This rod links a gripper's piston to two cranks, one on each side, and 3,000 are made a year. The datum is the face where it seats on the piston, which has an M5 thread below an 8 mm pilot; from there it passes a plug with an 8 mm bore and an O-ring of 7.65 mm bore, which goes on from the piston's end. At 28.9 mm the cranks' round tips, 4.9 mm across and 7 mm thick, engage it 4.5 to 6.1 mm off the axis, in a slot 7.6 mm wide. It pushes with 393 N and pulls with 353 N, all on one crank if a jaw jams.

Seal and crank tips both rub on the rod, so it is 420 stainless, turned, hardened to 48 HRC and ground on shank and groove.

The head is 14 mm across with a 5 mm groove, so at the ends of travel the middle of each tip still bears 0.9 mm inside its rim. Two flats, 7 mm apart, let it run in the slot and take a spanner for tightening the M5 stud.

The neck in the groove is the head's weak place. With one jaw jammed, 353 N pulls 6.1 mm off the axis: on 5.5 mm diameter that gives 133 MPa of bending plus 15 MPa of tension. Roots of 1 mm radius ease the notch.

The shank is 7.95 mm. At the piston's end it tapers at 20 degrees to about 7 mm, smaller than the O-ring's bore, so the seal slides on without meeting an edge.

The model, in build123d:

```python
"""Rod. Origin: the end of the stud."""

from math import radians, tan
from build123d import *

PLAY = 0.05  # running fits; it comes off the inner piece
M5 = 5
BODY_Z = 59
BORE_FLOOR = 21
PIVOT_Z = 70
LEVER_T = 7
IN_TIP = 5
PISTON_H = 15.2
PILOT_DEPTH = 2.5
STUD_LENGTH, STUD_CHAMFER, RELIEF_D, RELIEF_W, RELIEF_R = 8.8, 0.6, 3.9, 1.6, 0.5  # M5, into the piston
ROD_D, ROD_LEAD_IN, ROD_LEAD_ANGLE = 8, 0.45, 20  # the rod seal comes on over this cone, from the stud's end
SPOOL_D, SPOOL_NECK, SPOOL_ROOT_R = 14, 5.5, 1  # the rod's head, with a groove for the levers and two flats
SPOOL_RIM, SPOOL_CONE, SPOOL_CHAMFER = 1.5, 1.4, 1.5
PLUG_H = 8
PLUG_Z = BODY_Z - PLUG_H
PISTON_STROKE = PLUG_Z - BORE_FLOOR - PISTON_H
IN_TIP_Z = PIVOT_Z - PISTON_STROKE / 2
ROD_Z = BORE_FLOOR + PISTON_H - PILOT_DEPTH - STUD_LENGTH
SHANK_D, ROD_LEAD_LENGTH = ROD_D - PLAY, ROD_LEAD_IN / tan(radians(ROD_LEAD_ANGLE))
SPOOL_LOW, SPOOL_HIGH = IN_TIP_Z - ROD_Z - IN_TIP / 2, IN_TIP_Z - ROD_Z + IN_TIP / 2  # the groove's two faces
SHANK_TOP, ROD_LENGTH = SPOOL_LOW - SPOOL_RIM - SPOOL_CONE, SPOOL_HIGH + SPOOL_RIM + SPOOL_CHAMFER
ON_FLOOR = (Align.CENTER, Align.CENTER, Align.MIN)

stud, shank, spool, neck = M5 / 2, SHANK_D / 2, SPOOL_D / 2, SPOOL_NECK / 2
with BuildPart() as rod:
    with BuildSketch(Plane.XZ) as profile:
        Polygon((0, 0), (stud - STUD_CHAMFER, 0), (stud, STUD_CHAMFER), (stud, STUD_LENGTH - RELIEF_W), (RELIEF_D / 2, STUD_LENGTH - RELIEF_W),
                (RELIEF_D / 2, STUD_LENGTH), (shank - ROD_LEAD_IN, STUD_LENGTH), (shank, STUD_LENGTH + ROD_LEAD_LENGTH), (shank, SHANK_TOP),
                (spool, SHANK_TOP + SPOOL_CONE), (spool, SPOOL_LOW), (neck, SPOOL_LOW), (neck, SPOOL_HIGH), (spool, SPOOL_HIGH),
                (spool, ROD_LENGTH - SPOOL_CHAMFER), (spool - SPOOL_CHAMFER, ROD_LENGTH), (0, ROD_LENGTH), align=None)
        fillet([v for v in profile.vertices() if v.Y > SHANK_TOP and 0 < v.X < shank], SPOOL_ROOT_R)
        fillet([v for v in profile.vertices() if v.Y > STUD_CHAMFER and 0 < v.X < stud], RELIEF_R)
    revolve(axis=Axis.Z)
    # flats that take a spanner, and run in the 7.6 mm slot where the cranks swing
    with Locations((0, 0, SHANK_TOP)):
        with GridLocations(0, LEVER_T + SPOOL_D, 1, 2):
            Box(SPOOL_D, SPOOL_D, ROD_LENGTH, align=ON_FLOOR, mode=Mode.SUBTRACT)

result = rod.part
```
